We need the top cover for a pipe crawler's sealed hull. Take the centre of the hull's opening, on the seat face, as datum. The opening is 126 × 39 mm with 8.5 mm corners and a 0.4 mm chamfer round its mouth, and its walls run straight down for 9.5 mm. The seat is a recess 144 mm long and 56 mm wide. The hull's top is 7.5 mm above it, and its 45° side bevels start 20.5 mm from the centre line; the cover must continue both. Eight M3 threads wait at ±22.5 and ±67.5 mm lengthwise, ±23.3 across.

Leads arch up to 3 mm above the seat, within 59.8 mm of the centre lengthwise and 14 across; those more than 10 mm across stay within 58.3 mm lengthwise. A 40 × 20 × 5 mm desiccant pack hangs under the middle. Outside is sewage to 10 m depth; inside, up to 0.7 bar of nitrogen. Technicians must get it off its seal without prying. 200 a year.

Pressure comes from both sides, so the seal shouldn't depend on screw clamping. I put it on a spigot 4.5 mm deep, 0.04 mm off the opening all round. A groove 2 mm wide leaves 1.15 mm for a 1.5 mm cord, a squeeze of 23%.

It is milled from 304, which resists sewage bare. The underside is pocketed to 120 × 33 mm, which clears the leads and the desiccant and leaves a 3 mm roof. At 10 m that roof sees about 0.5 × 0.1 × 33² / 3² = 6 MPa. Outward, 0.07 × 126 × 39 = 344 N is only 43 N a screw.

The screw heads sink into 6 mm bores with 1.5 mm of metal beneath. At 143.7 mm the plate leaves 0.15 mm at each end of the recess. Two M6 threads at ±67.5 mm on the centre line lie beyond the spigot, so screws turned in there push on the seat and lift the lid evenly. The nitrogen must be let out at the hull's fill valve before the lid's own screws are loosened, or its 344 N can throw the lid at the technician.

The model, in FreeCAD:

```python
"""Lid. x runs forward and z up; the brief's datum lies at x = 16, z = 35.5."""

import FreeCAD as App
import Part
from FreeCAD import Vector

CLEAR = {1.6: 1.8, 2: 2.4, 2.5: 2.9, 3: 3.4, 4: 4.5, 5: 5.5}  # ISO 273 clearance holes
GROOVE_W = 2
GROOVE_DEEP = 1.15
FIT = 0.04  # off the spigot, all round
BODY_HALF, BODY_TOP, BODY_BOTTOM = 30, 43, -28
BEVEL, KEEL_BEVEL = 9.5, 2.5
LID_FRONT, LID_REAR, LID_SEAT, LID_GAP = 88, -56, 35.5, 0.15
LID_X = (LID_FRONT + LID_REAR) / 2
LID_SCREW_PITCH, LID_SCREW_Y, LID_SCREW_SEAT, LID_BORE = 45, 23.3, 37, 6
LID_SCREWS = [(LID_X + k * LID_SCREW_PITCH, y) for k in (-1.5, -0.5, 0.5, 1.5) for y in (-LID_SCREW_Y, LID_SCREW_Y)]
JACK_THREAD, JACK_HOLES = 6, [(LID_X + k * LID_SCREW_PITCH, 0) for k in (-1.5, 1.5)]  # two screws turned in here lift the lid off its O-ring
HATCH_L, HATCH_W, HATCH_R = 126, 39, 8.5  # opening under the lid
LID_SPIGOT, SPIGOT_WALL, LID_ROOF = 4.5, 3, 3


def hatch(z, height, inset=0):
    length, width = HATCH_L - 2 * inset, HATCH_W - 2 * inset
    block = Part.makeBox(length, width, height, Vector(LID_X - length / 2, -width / 2, z))
    uprights = [e for e in block.Edges if e.BoundBox.ZLength > height / 2]
    return block.makeFillet(HATCH_R - inset, uprights)


def hull_section(x):
    """The section that body, lid, nose and tail share."""
    right = [
        (BODY_HALF - KEEL_BEVEL, BODY_BOTTOM),
        (BODY_HALF, BODY_BOTTOM + KEEL_BEVEL),
        (BODY_HALF, BODY_TOP - BEVEL),
        (BODY_HALF - BEVEL, BODY_TOP),
    ]
    corners = right + [(-y, z) for y, z in reversed(right)]
    points = [Vector(x, y, z) for y, z in corners]
    return Part.Face(Part.makePolygon(points + points[:1]))


def bored(x, y, d, depth):
    """A flat-bottomed hole, down from the top of the body at (x, y)."""
    return Part.makeCylinder(d / 2, depth, Vector(x, y, BODY_TOP - depth))


foot = LID_SEAT - LID_SPIGOT
lid = hull_section(LID_REAR + LID_GAP).extrude(Vector(LID_FRONT - LID_REAR - 2 * LID_GAP, 0, 0))
below = Part.makeBox(
    LID_FRONT - LID_REAR, 2 * BODY_HALF + 2, LID_SEAT - BODY_BOTTOM + 1,
    Vector(LID_REAR, -BODY_HALF - 1, BODY_BOTTOM - 1),
)
lid = lid.cut(below)

spigot = hatch(foot, LID_SPIGOT, FIT)
spigot = spigot.makeChamfer(0.3, [e for e in spigot.Edges if e.CenterOfMass.z < foot + 0.01])
groove = foot + (LID_SPIGOT - GROOVE_W) / 2
spigot = spigot.cut(hatch(groove, GROOVE_W).cut(hatch(groove, GROOVE_W, GROOVE_DEEP)))

lid = lid.fuse(spigot).removeSplitter()
lid = lid.cut(hatch(foot, BODY_TOP - LID_ROOF - foot, SPIGOT_WALL))
for x, y in LID_SCREWS:
    lid = lid.cut(bored(x, y, LID_BORE, BODY_TOP - LID_SCREW_SEAT))
    lid = lid.cut(bored(x, y, CLEAR[3], BODY_TOP - LID_SEAT))
for x, y in JACK_HOLES:
    lid = lid.cut(bored(x, y, JACK_THREAD, BODY_TOP - LID_SEAT))

result = lid.removeSplitter()
Part.show(result)
```
